- Fills a notch at the side of a round robot's housing, where its front and rear halves meet, and keeps their free edges in line.
- Datum: the housing's axis and the notch's mid-height; x points out to the side and y to the rear.
- Both halves have a skin of 225 mm outside radius, 3 mm thick. The front half ends at y = -0.2.
- The notch in the rear half runs from y = 0 to 25. It is 198 mm high at its rear end, with 6 mm corners there, and widens evenly to 198.9 mm at its open end.
- A steel post's outer face stands at x = 212. It has 3.4 mm holes at y = 14, z = ±75, for 2.9 x 9.5 mm tapping screws from inside. The post is 2 mm thick.
- The left and right notches are mirror images. One part for both is wanted.
- Indoor knocks; visible surface; 2,000 a year.

Two free edges almost 200 mm high won't stay flush by themselves, so this part is more than a filler. A 2 mm lip reaches about 6 mm past the visible strip on all sides. It lies 0.2 mm behind both skins and backs them up against a push from outside. By itself it doesn't hold an edge that bows outward. For that, I ask the designer of the halves for a small hook inside each skin at mid-height, before the moulds are cut. It is a level rib, 1.8 mm thick, that ends in a tongue 5 mm long and 3 mm deep. The tongue slides 4 mm behind the lip as the half is pushed on, with 0.2 mm of play at the lip's edge. Its outer face is flat, at x = 219.5 in the front half and at x = 217.4 in the rear half, where the lip curves inward; there it still clears the post by 2.4 mm. From the tongue's root, at y = -6.7 or 31.7, the rib runs on along y until it meets the skin, so the moulds need no slide for it. The model below draws only the cover.

I mould it in ABS, drawn outward. The strip is 24.4 x 197.4 mm, which leaves 0.3 mm at the notch's rear end and 0.5 mm to the front half. Above and below the strip the gap widens from 0.3 to 0.7 mm toward the seam, since the strip doesn't follow the notch's taper. Its face follows the 225 mm radius. Behind the face it is hollow, with walls of 2.4 mm, so there is no thick core to sink. The sides of strip, lip and hollow narrow outward by 1 degree, since without draft they would drag in the mould. The sizes and gaps given here hold at x = 222; elsewhere the draft shifts each side by less than 0.1 mm.

Two 6 mm bosses reach back to the post at x = 212. Their 2.4 mm pilots take 7.5 mm of screw and end before the face, so nothing shows outside. The shape is symmetrical about its mid-height, and the same part turned over fits the other side.

The model, in build123d:

```python
"""Side cover. The strip behind the seam. Its lip backs both shells, so that their edges can't be pushed in, and the hook asked for in each shell, once it is there, grips it, so that they can't bow out. It lies about the robot's axis."""

import math
from build123d import *

BODY_R = 225
WALL = 3
SEAM_GAP = 0.4
DRAFT = 1
SIDE_COVER_W = 25
SIDE_COVER_H = 198
SIDE_COVER_R = 6
SIDE_COVER_LIP, SIDE_SCREW_Y, SIDE_SCREW_PITCH = 6, 14, 150
SMALL_BOSS = (6, 2.4)
SIDE_POST_X = 212
HIGH = (Align.CENTER, Align.CENTER, Align.MAX)
UP = (0, 0, 1)
LEFT = (1, 0, 0)
RIGHT = (-1, 0, 0)
SIDES = (1, -1)


def tan(degrees):
    return math.tan(math.radians(degrees))


def facing(origin, way, x_dir=None):
    """A plane at origin that looks along way."""
    return Plane(origin, x_dir=x_dir or (UP if abs(way[0]) > 0.99 else LEFT), z_dir=way)


def wall_y(x, inset=WALL):
    """How far out the round wall lies, at x to one side of the housing's axis. Here y goes in and x comes out."""
    return math.sqrt((BODY_R - inset) ** 2 - x * x)


def boss(size, face, way, length):
    """A drafted screw boss that stands on a wall, with its face at face, looking along way."""
    with Locations(facing(face, way)):
        Cone(size[0] / 2 + length * tan(DRAFT * 0.6), size[0] / 2, length, align=HIGH)


def pilot(size, face, way, depth):
    with Locations(facing(face, way)):
        Cone(size[1] / 2 - depth * tan(DRAFT * 0.55), size[1] / 2, depth, align=HIGH, mode=Mode.SUBTRACT)


def ring(outer, inner, height):
    """A piece of the round wall between two insets from the skin, about the robot's axis."""
    with BuildPart() as band:
        Cylinder(BODY_R - outer, height, rotation=(0, 0, 180))
        Cylinder(BODY_R - inner, height, rotation=(0, 0, 180), mode=Mode.SUBTRACT)
    return band.part


SIDE_COVER_SCREWS = [(SIDE_SCREW_Y, side * SIDE_SCREW_PITCH / 2) for side in SIDES]


def side_cover_block(grow, outer, inner):
    """The side cover's outline, grown by grow, between two insets from the skin. Its sides narrow outward, for the mould."""
    gap = SEAM_GAP * 0.75 - (20 - WALL) * tan(DRAFT)  # on the sketch; the draft opens it to 0.3 at the skin's inside
    with BuildPart() as block:
        with BuildSketch(Plane.YZ.offset(BODY_R - 20)) as shape:
            with Locations((SIDE_COVER_W / 2, 0)):
                Rectangle(SIDE_COVER_W + 2 * (grow - gap), SIDE_COVER_H + 2 * (grow - gap))
            fillet(shape.vertices().group_by(Axis.X)[-1], SIDE_COVER_R + grow - gap)
        extrude(amount=30, taper=DRAFT)
        add(ring(outer, inner, 2 * SIDE_COVER_H), mode=Mode.INTERSECT)
    return block.part


with BuildPart() as cover:
    add(side_cover_block(0, 0, WALL + 1))
    add(side_cover_block(SIDE_COVER_LIP, WALL + 0.2, WALL + 2.2))
    add(side_cover_block(-2.4, 2.4, 3 * WALL), mode=Mode.SUBTRACT)
    for y, z in SIDE_COVER_SCREWS:
        boss(SMALL_BOSS, (SIDE_POST_X, y, z), RIGHT, wall_y(y, 1.5) - SIDE_POST_X)
        pilot(SMALL_BOSS, (SIDE_POST_X, y, z), RIGHT, wall_y(y, 2.4) - SIDE_POST_X)

result = cover.part
```
